Closes the rear of a robot joint's motor, carries the rear rotor bearing, and is the base for brake and electronics. 4,000 a year.

Datum: centre of the motor barrel's rear face; x and y in that face, mm.
- Barrel: bore 70.05, outside 79, three M2.5 threads on a 74.5 circle at 10°, 130° and 250°.
- Bearing 26 × 5, from 3.4 in front to 1.6 behind. It must slide as the shaft grows. A wave washer behind it, 1.4 high, presses with 40 N.
- A 19.6 sleeve on the shaft passes through. Its 31.5 flange turns from 4.5 behind.
- Windings end 2 in front, the rotor 5 in front.
- Four M2.5 board posts at radius 29: 30°, 150°, 210°, 330°.
- Brake solenoid: M2.5 at (-28.5, ±8).
- Heat bridge: M2.5 at (-15, 29.4) and (-5, 29.4), bringing about 5 W.
- Motor leads in a 6.5 sleeve at radius 30, 54°.

Everything fixed behind the motor stands on this plate, and only 4.5 mm lies between the barrel and the turning flange. The rim is therefore 4 mm thick, which leaves 0.5 mm of running clearance.

It is turned from 6061-T6, which takes threads and carries the power stage's heat on to the barrel. A 70.04 mm spigot, 1.2 mm long, centres it in the barrel and stays 0.8 mm off the windings.

The bearing needs more depth than the plate has, so a 32 mm boss reaches forward round it. The pocket is 26.012 mm wide, which lets the outer ring slide, and 6.4 mm deep: 5 for the bearing and 1.4 for the washer. A 1 mm lip with a 23 mm hole backs the washer and clears the sleeve.

All eight M2.5 threads go right through 5.2 mm of metal, two diameters, so they are drilled and tapped from one side.

The model, in CadQuery:

```python
"""Large end plate."""

import math
import cadquery as cq

STATOR, PLATE_D, PLATE_CIRCLE = 70, 79, 74.5
CLOSE = 0.01
PRESS = 0.012
BALL_D = 26
BALL_WIDE = 5
BALL_FLOAT = 1.4
BOND = 0.05
PLATE, PLATE_SPIGOT, PLATE_SCREWS = 4, 1.2, (10, 130, 250)
LEAD_BUSH = 5.3, 6.5, 8  # the motor's leads pass the brake wheel inside it: bore, diameter, height
BRIDGE_SCREWS = ((-15, 29.4), (-5, 29.4))
POST_R, POST_ANGLES, BOLT_R, BOLT_ANGLE, BOLT_FEET, LEAD_R, LEAD_ANGLE = 29, (150, 330, 30, 210), 24.5, 180, (4, 8), 30, 54


def polar(r, angle):
    return r * math.cos(math.radians(angle)), r * math.sin(math.radians(angle))


def broken(*corners):
    """A turned outline from its corners (radius, z); a third number breaks that corner."""
    out = []
    for k, (r, z, *c) in enumerate(corners):
        for other in (corners[k - 1], corners[(k + 1) % len(corners)]) if c else ():
            share = c[0] / math.dist((r, z), other[:2])
            out.append((r + (other[0] - r) * share, z + (other[1] - z) * share))
        out += [] if c else [(r, z)]
    return out


PLATE_HOLES = [polar(PLATE_CIRCLE / 2, angle) for angle in PLATE_SCREWS]
POSTS = [polar(POST_R, angle) for angle in POST_ANGLES]
LEAD_HOLE = polar(LEAD_R, LEAD_ANGLE)
BOLT = cq.Location((0, 0, 0), (0, 0, 1), BOLT_ANGLE) * cq.Location((BOLT_R, 0, 0))
BOLT_SCREWS = [(BOLT * cq.Location((BOLT_FEET[0], side * BOLT_FEET[1], 0))).toTuple()[0][:2] for side in (1, -1)]


def end_plate_profile():
    """Its back is z = 0."""
    spigot, front, boss = (STATOR + BOND - CLOSE) / 2, -PLATE - PLATE_SPIGOT, -1 - BALL_FLOAT - BALL_WIDE
    return broken(
        (BALL_D / 2 - 1.5, 0, 0.3),
        (PLATE_D / 2, 0, 0.3),
        (PLATE_D / 2, -PLATE, 0.3),
        (spigot, -PLATE),
        (spigot, front, 0.3),
        (16, front),
        (16, boss, 0.3),
        ((BALL_D + PRESS) / 2, boss, 0.3),
        ((BALL_D + PRESS) / 2, -1),
        (BALL_D / 2 - 1.5, -1),
    )


plate = (
    cq.Workplane("XZ")
    .polyline(end_plate_profile())
    .close()
    .revolve(360, (0, 0, 0), (0, 1, 0))
    .copyWorkplane(cq.Workplane("XY"))
    .pushPoints(PLATE_HOLES)
    .hole(2.7)
    .pushPoints([*POSTS, *BOLT_SCREWS, *BRIDGE_SCREWS])
    .hole(2.5)
    .pushPoints([LEAD_HOLE])
    .hole(LEAD_BUSH[1])
)

result = plate
```
